- Holds the foot of a robot's battery so that it cannot shift when the robot brakes or turns.
- Battery: 150 × 125 mm, 235 mm high, 6.2 kg. It is lowered from above through a close opening, where the fitter cannot see its foot.
- Datum: battery's centre on the frame's floor; x across, y along.
- Floor: 4 mm steel with M4 threads at (±58, ±46) and a 96 × 80 mm window in the middle.
- A foam pad, 60 × 50 mm, squeezed to 4 mm, lies under the battery's middle and presses it up against a strap on top.
- Room: motors from x ±99 outward; a rib 73.5 mm ahead.
- Indoor, dry. 200 a year.

A fitter lowers 6.2 kg blind, so the box has to catch the battery before it holds it. The four sides end in lips 10 mm long, leaning out 30°, which gives about 5 mm of lead-in each way. Below them the box measures 152 × 127 mm inside and leaves 1 mm on each side.

I fold it from 1.5 mm galvanised sheet. The zinc is already there, so it needs no coating. The sides stop short of the corners, so each bends freely and nothing has to be welded.

With its lips the box reaches 70 mm ahead of the centre, 3.6 mm short of the rib, so there is no room for a much wider lead-in.

Four M4 screws hold the pan to the floor. Their domed heads are 2.2 mm high and lie under the 4 mm gap that the pad keeps, so the battery never sits on them.

CAD program (FreeCAD, mm):

```python
"""Battery box. A pan with four turned-up sides, open at the corners; their flared lips lead the battery in."""

import math

import FreeCAD as App
import Part
from FreeCAD import Vector

SIDES = (1, -1)
CLEAR = {3: 3.4, 4: 4.5, 5: 5.5, 6: 6.6, 8: 9}  # clearance holes


def grid(a, b):
    return [(s * a, t * b) for s in SIDES for t in SIDES]


BATTERY_W = 150
BATTERY_L = 125
BATTERY_PLAY = 2
BOX_T, BOX_H, BOX_SCREWS = 1.5, 45, grid(58, 46)
BOX_LIP, BOX_FLARE = 10, 30  # its walls end in a lead-in, 5 wide


def folded(line, t, r):
    """The edge of a sheet that follows this middle line through bends of inside radius r."""
    points = [Vector(u, v, 0) for u, v in line]
    ways = [(b - a).normalize() for a, b in zip(points, points[1:])]
    lefts = [Vector(-w.y, w.x, 0) * (t / 2) for w in ways]
    shifts = [lefts[0]]
    for a, b, u, v in zip(lefts, lefts[1:], ways, ways[1:]):
        shifts.append((a + b) * (1 / (1 + u.dot(v))))
    shifts.append(lefts[-1])
    turns = [0, *(a.cross(b).z for a, b in zip(ways, ways[1:])), 0]
    corners = [(p + n * side, turn * side) for side in (-1, 1) for p, n, turn in list(zip(points, shifts, turns))[::-side]]
    bends = []
    for i, (p, turn) in enumerate(corners):
        if not turn:
            bends.append((p, None, p))
            continue
        radius = r if turn > 0 else r + t
        back = (corners[i - 1][0] - p).normalize()
        ahead = (corners[(i + 1) % len(corners)][0] - p).normalize()
        half_angle = back.getAngle(ahead) / 2
        reach = radius / math.tan(half_angle)
        middle = p + (back + ahead).normalize() * (radius / math.sin(half_angle) - radius)
        bends.append((p + back * reach, middle, p + ahead * reach))
    edges = []
    for (start, middle, end), following in zip(bends, bends[1:] + bends[:1]):
        if middle is not None:
            edges.append(Part.Arc(start, middle, end).toShape())
        edges.append(Part.LineSegment(end, following[0]).toShape())
    return Part.Face(Part.Wire(edges))


x, y = (BATTERY_W + BATTERY_PLAY + BOX_T) / 2, (BATTERY_L + BATTERY_PLAY + BOX_T) / 2
flare = math.radians(BOX_FLARE)
lip = Vector(BOX_LIP * math.sin(flare), BOX_LIP * math.cos(flare), 0)
sheets = []
for angle, half, across in ((0, x, y), (90, y, x)):
    side = [(half, BOX_T / 2), (half, BOX_H), (half + lip.x, BOX_H + lip.y)]
    depth = across - 4 * BOX_T
    sheet = folded([(-u, v) for u, v in side[::-1]] + side, BOX_T, BOX_T).extrude(Vector(0, 0, 2 * depth))
    sheet.translate(Vector(0, 0, -depth))
    sheet.rotate(Vector(0, 0, 0), Vector(1, 0, 0), 90)
    sheet.rotate(Vector(0, 0, 0), Vector(0, 0, 1), angle)
    sheets.append(sheet)
box = sheets[0].fuse(sheets[1]).removeSplitter()
for u, v in BOX_SCREWS:
    box = box.cut(Part.makeCylinder(CLEAR[4] / 2, 3 * BOX_T, Vector(u, v, -BOX_T)))

result = box
Part.show(result)
```
